A solenoid's armature runs in oil inside a mild steel tube, 23 mm outside and 18 mm in the bore. We need the piece that closes the tube's outer end for good. Distances run outward from this piece's inner face, in mm.

- The tube ends at 3, its outer edge bevelled by 0.5. At rest the armature lies 0.5 short of the inner face.
- The coil, with a 23.2 bore, must slide off over the piece.
- The coil's nut, M20 x 1.5, has its thread from 8.7 to 17.2 and is tightened to 4 Nm.
- A hand-override pin runs through the middle: a 5.94 shank whose O-ring works between 1.5 and 7.2 in a 6 bore, and a 7.9 head that moves between 9.8 and 15.2. It goes in from outside, after the tube is closed. A snap ring for an 8 bore, wire 0.8, centred at 15.2, stops it.

The oil reaches 160 bar. Coolant may splash the outside. Quantity: 20,000 a year.

Oil at 160 bar thrusts on the 18 mm bore with 254 mm² x 16 MPa = 4.1 kN, and the joint must never open. So the plug is laser welded to the tube, and it is turned from S235, which has no lead to spoil the weld.

A 17.95 mm spigot, 3 mm long, centres it. The collar is 23 mm, like the tube, so the coil slides over both. Its edge is bevelled by 0.5 mm to make a vee with the tube's, which keeps the bead below the surface. The weld then has π/4 x (22² - 18²) = 126 mm² and carries 32 MPa. The nut pulls with 4 / (0.2 x 0.02) = 1 kN and adds 8 MPa.

The M20 thread starts at 8 mm, behind a 2.5 mm relief. Inside, a reamed 6 mm bore takes the pin's seal, with a 30° lead-in for the O-ring. The 8 mm recess is 7.5 mm deep, so 0.3 mm stays free under the pin's head at full travel. A 0.9 mm groove holds the snap ring.

CAD program (FreeCAD, mm):

```python
"""Tube plug."""

import math

import FreeCAD as App
import Part
from FreeCAD import Vector

LEAD_IN = 0.5
LEAD_ANGLE = 30
TUBE_D = 23
TUBE_BORE = 18
OVERRIDE_BORE, HEAD_RECESS_D, HEAD_RECESS_L = 6, 8, 7.5
TUBE_PLUG_L = 17
SPIGOT_D = TUBE_BORE - 0.05
SPIGOT_L = 3
SNAP_WIRE, SNAP_GROOVE_W, SNAP_AT = 0.8, 0.9, TUBE_PLUG_L - 1.8  # groove for a DIN 7993 B8 ring, square instead of half-round
COLLAR_L, WELD_EDGE, RUNOUT_D, RUNOUT_L = 2.5, 0.5, 17.7, 2.5  # the tube plug's collar is butt welded to the tube, the bead sunk in a vee
NUT_THREAD = 20


def section(*points):
    """Half section of a round piece about z, from (diameter, z) corners."""
    corners = [Vector(d / 2, 0, z) for d, z in points]
    return Part.Face(Part.makePolygon(corners + corners[:1]))


neck = SPIGOT_L + COLLAR_L
plug = section((0, 0), (SPIGOT_D - 0.6, 0), (SPIGOT_D, 0.3), (SPIGOT_D, SPIGOT_L),
               (TUBE_D - 2 * WELD_EDGE, SPIGOT_L), (TUBE_D, SPIGOT_L + WELD_EDGE), (TUBE_D, neck),
               (RUNOUT_D, neck), (RUNOUT_D, neck + RUNOUT_L), (NUT_THREAD, neck + RUNOUT_L),
               (NUT_THREAD, TUBE_PLUG_L - 1), (NUT_THREAD - 2, TUBE_PLUG_L),
               (0, TUBE_PLUG_L)).revolve(Vector(0, 0, 0), Vector(0, 0, 1), 360)

recess_floor = TUBE_PLUG_L - HEAD_RECESS_L
plug = plug.cut(Part.makeCylinder(HEAD_RECESS_D / 2, HEAD_RECESS_L, Vector(0, 0, recess_floor)))

plug = plug.cut(Part.makeCylinder(OVERRIDE_BORE / 2, TUBE_PLUG_L))
lead_l = LEAD_IN / math.tan(math.radians(LEAD_ANGLE))
plug = plug.cut(Part.makeCone(OVERRIDE_BORE / 2, OVERRIDE_BORE / 2 + LEAD_IN, lead_l,
                              Vector(0, 0, recess_floor - lead_l)))

plug = plug.cut(Part.makeCylinder((HEAD_RECESS_D + SNAP_WIRE) / 2, SNAP_GROOVE_W,
                                  Vector(0, 0, SNAP_AT + SNAP_WIRE / 2 - SNAP_GROOVE_W)))

result = plug
Part.show(result)
```
